- Passes steering torque from a floating disc down to a kingpin.
- Torque: 40 Nm rated, 80 at peak; a clutch slips at 90. It reverses constantly.
- Datum: the flat top of the rod end's ball, 19.4 mm across. The eye of the rod end's fixed housing, 42 mm across, lies 3 mm lower. The housing's shank starts 18 mm from the kingpin's axis and stands 0.5 mm above the datum.
- Below: the kingpin ends in an 11.95 mm square that stands 9.5 mm above the datum. Its corners are turned to 16 mm, which leaves flats 10.6 mm wide.
- Above: a steel disc, 30 mm across, with its underside at 10 mm. A slot across that face, parallel to two sides of the square, is 8 mm wide and 5.5 mm deep. The disc must slide 1.5 mm each way along the slot and may rise 1 mm.
- No play between kingpin and coupling; it must lift off for service.
- Greased, outdoors. Yearly need: 80.

Two dogs, 7.9 mm wide and 5 mm high, fit the disc's slot with 0.1 mm of play. The square hole runs right through and parts them, so each is 6.5 mm long and their middles are 18.5 mm apart. At 90 Nm each carries 4.9 kN, which is 150 MPa on its flank, or about 187 if the disc has risen 1 mm. That calls for 42CrMo4.

The body is milled from flat bar, dogs first, and the 12.02 mm square is broached. A 17.2 mm countersink helps it onto the kingpin. It is round, and reaches just past the hole's corners, which lie 17 mm apart: one of 13.5 mm would bevel only the middle 6 mm of each side, while the kingpin's flats are 10.6 mm wide. It leaves the boss a ring 1.1 mm wide to stand on the ball. The kingpin's 11.95 mm square has 0.07 mm of play in this hole. An M4 screw through one flat side presses the square against the opposite wall, but that does not meet the need for no play. Torque tips the square about the end of a flat, 5.3 mm from the screw's axis, so 40 Nm puts 7.5 kN on the screw, and a stainless M4 yields at about 4 kN. Once it has given, the square rocks 0.4° each way. Before the part is made, the kingpin's designer must agree to a square of 12.02 to 12.03 mm instead of 11.95: each is ground 0 to 0.01 mm larger than the hole of its own coupling, which leaves no gap, and the coupling is tapped home. The screw then only keeps the coupling down, and a small puller under the body lifts it off. Both sides are tapped, and the screw can go in from whichever is easier to reach.

A 22 mm boss, 2 mm high, stands on the ball and keeps the wider body 5 mm above the housing's eye. The body reaches 16.3 mm from the axis, and so turns 1.7 mm clear of the shank.

The model, in build123d:

```python
"""Steering coupling. On the kingpin's square, with two dogs on top, along y."""

from collections import namedtuple
from build123d import *

SQUARE = 12
COUPLING_D, COUPLING_L, COUPLING_FLAT, COUPLING_BOSS_D, COUPLING_BOSS = 30, 10, 12.5, 22, 2
DOG_W = 8
DOG_H = 5
DOG_PLAY = 0.1
PITCH = {3: 0.5, 4: 0.7, 5: 0.8, 6: 1, 8: 1.25, 10: 1.5, 12: 1.75, 16: 2}
UP = (0, 0, 1)
ON_FLOOR = (Align.CENTER, Align.CENTER, Align.MIN)
Bore = namedtuple("Bore", "at along d depth thread pitch sink ream through", defaults=(0, 0, 0, False, False))


def drilled(at, along, d, depth, sink=0, ream=False, through=True):
    return Bore(at, along, d, depth, sink=sink, ream=ream, through=through)


def tapped(at, along, d, depth, through=False, pitch=None):
    return Bore(at, along, d, depth, d, pitch or PITCH[d], through=through)


def facing(at, way):
    """A place at a point, with its z along a direction."""
    return Plane(origin=at, z_dir=way).location


def cut_bores(bores):
    """Holes in the piece being built; a blind thread has its core hole three pitches deeper."""
    for bore in bores:
        with Locations(facing(bore.at, bore.along)):
            Cylinder(bore.d / 2, bore.depth, align=ON_FLOOR, mode=Mode.SUBTRACT)
            if bore.thread and not bore.through:
                Cylinder(core_of(bore) / 2, bore.depth + 3 * bore.pitch, align=ON_FLOOR, mode=Mode.SUBTRACT)
            if bore.sink:
                Cone(bore.sink / 2, bore.d / 2, (bore.sink - bore.d) / 2, align=ON_FLOOR, mode=Mode.SUBTRACT)


def core_of(bore):
    return round(bore.d - bore.pitch + 0.001, 1) if bore.d not in (8, 12) or bore.pitch == 1.5 else {8: 6.8, 12: 10.2}[bore.d]


# The kingpin's 11.95 mm square has yet to grow to fit this hole without play; the round lead-in reaches past the hole's corners
COUPLING_SCREW_Z, COUPLING_SQUARE, COUPLING_LEAD_IN = (COUPLING_BOSS + COUPLING_L) / 2, SQUARE + 0.02, SQUARE + 5.2
COUPLING_BORES = [  # one in each flat side; only one of them takes a screw
    tapped((0, side * COUPLING_FLAT, COUPLING_SCREW_Z), (0, -side, 0), 4, COUPLING_FLAT - SQUARE / 2, through=True) for side in (1, -1)
]


def coupling_outline():
    with BuildSketch() as outline:
        RectangleRounded(COUPLING_D, 2 * COUPLING_FLAT, 8)
    return outline.sketch


with BuildPart() as hub:
    Cylinder(COUPLING_BOSS_D / 2, COUPLING_BOSS, align=ON_FLOOR)
    extrude(Pos(0, 0, COUPLING_BOSS) * coupling_outline(), amount=COUPLING_L - COUPLING_BOSS, dir=UP)
    with Locations((0, 0, COUPLING_L)):
        Box(DOG_W - DOG_PLAY, 2 * COUPLING_FLAT, DOG_H, align=ON_FLOOR)
    Box(COUPLING_SQUARE, COUPLING_SQUARE, COUPLING_L + DOG_H, align=ON_FLOOR, mode=Mode.SUBTRACT)
    cut_bores([*COUPLING_BORES, drilled((0, 0, 0), UP, SQUARE, COUPLING_BOSS, sink=COUPLING_LEAD_IN)])

result = hub.part
```
